We need the shoulder of a robot's body: the cover between a frame rail on top and the side wall. Heights are from the rail's top face, distances from the body's centre plane.

The rail's outer face is at 70 mm. It has a slot centred 10 mm down, with a 6.2 mm mouth, 1.6 mm lips and 12 mm of room behind, and its ends are open during assembly. The neighbouring covers start 112 mm either side of mid-length. Their top is level with the rail as far as 80 mm out, then falls to 26 mm down at 116 mm, with a 14 mm radius at the crease. Match it.

The side wall lies from 106.5 to 108.9 mm, and its upper edge is 30 mm down. It needs support at two screws, 60 mm either side of mid-length and 38 mm down. A 163 × 38 mm label goes on the slope. Apart from a resting hand it carries nothing. Ten a year, for dry use.

The rail already has a slot, so the cover hangs from it without screws. A tongue 5.8 mm wide enters the mouth and spreads to 9 mm behind the lips. It runs the full length and slides in from the rail's end. A flange against the rail's face stops the cover from tipping.

The skin is 2 mm thick where it is level and 1.6 mm on the slope, as its underside lies 2 mm straight below its top. It is 223.6 mm long, which leaves a 0.2 mm seam at each end. The slope is 44 mm wide, and the 14 mm radius at its crease still leaves a flat for the label. The outer edge overhangs the side wall by 7 mm and hides its upper edge from above. A fine groove runs along the slope.

Two ribs, 7 mm thick, brace the skin from below and end in lugs at the side wall, with 2.3 mm pilot holes for tapping screws.

Tongue, ribs and skin in one piece would need slides in a mould. At ten a year, powder-printed PA12 makes it without tooling or supports.

CAD program (CadQuery, mm):

```python
"""Deck side."""

import cadquery as cq

PROFILE = 20
SLOT_LIP = 1.6
RAIL_Y = 60
RAIL_TOP = 308
SKIN = 2
DECK_SECTION = [(0, -8), (34, -8), (48, 0), (80, 0), (116, -26)]
CREASES = (8, 6, 14)
DECK_X = 112
SEAM = 0.2
SHOULDER_SEAM_Y = 98
PANEL_Y = 106.5
PANEL_SCREWS = ((12, 185), (166, 204), (60, 270))
PILOT = 2.3
SIDES = (-1, 1)


def height(section, y):
    (y0, z0), (y1, z1) = next((a, b) for a, b in zip(section, section[1:]) if abs(y) <= b[0])
    return z0 + (z1 - z0) * (abs(y) - y0) / (y1 - y0)


LANE = (RAIL_Y - PROFILE / 2 - SEAM, RAIL_Y + PROFILE / 2 + SEAM)

x, slot, y = DECK_X - SEAM, -PROFILE / 2, LANE[1]
inside = y - 2 * SEAM - SLOT_LIP
end = cq.Workplane("YZ", origin=(-x, 0, 0))

top = [(y, height(DECK_SECTION, y))] + DECK_SECTION[-2:]
under = [(v, z - SKIN) for v, z in top]
crease_y, crease_z = DECK_SECTION[-2]
deck = (
    end.polyline(top + under[::-1]).close().extrude(2 * x)
    .edges(cq.selectors.BoxSelector((-1, crease_y - 1, crease_z - SKIN - 1), (1, crease_y + 1, crease_z + 1)))
    .fillet(CREASES[-1])
)
deck = deck.cut(
    end.moveTo(SHOULDER_SEAM_Y, height(DECK_SECTION, SHOULDER_SEAM_Y)).circle(0.8 / 2).extrude(2 * x)
)

tongue = [(y + 2, 8.5), (y, 8.5), (y, 2.9), (inside, 2.9), (inside, 4.5), (inside - 1.4, 4.5)]  # slides into the rail's outer slot
deck = deck.union(
    end.polyline([(v, slot + z) for v, z in tongue] + [(v, slot - min(z, 8)) for v, z in tongue[::-1]])
    .close()
    .extrude(2 * x)
)

lug_x, lug_z = PANEL_SCREWS[2]
for s in SIDES:  # ribs that end in lugs for the side panels
    deck = deck.union(
        cq.Workplane("YZ", origin=(s * lug_x - 3.5, 0, 0))
        .polyline([
            (y + 1, -1.5),
            (80, -1.5),
            (PANEL_Y, height(DECK_SECTION, PANEL_Y) - 1.5),
            (PANEL_Y, lug_z - RAIL_TOP - 4),
            (PANEL_Y - 10, lug_z - RAIL_TOP - 4),
            (PANEL_Y - 14, -22),
            (y + 1, -17),
        ])
        .close()
        .extrude(7)
    )

deck = deck.cut(
    cq.Workplane("XZ", origin=(0, PANEL_Y, 0))
    .pushPoints([(s * lug_x, lug_z - RAIL_TOP) for s in SIDES])
    .circle(PILOT / 2)
    .extrude(9)
)

result = deck
```
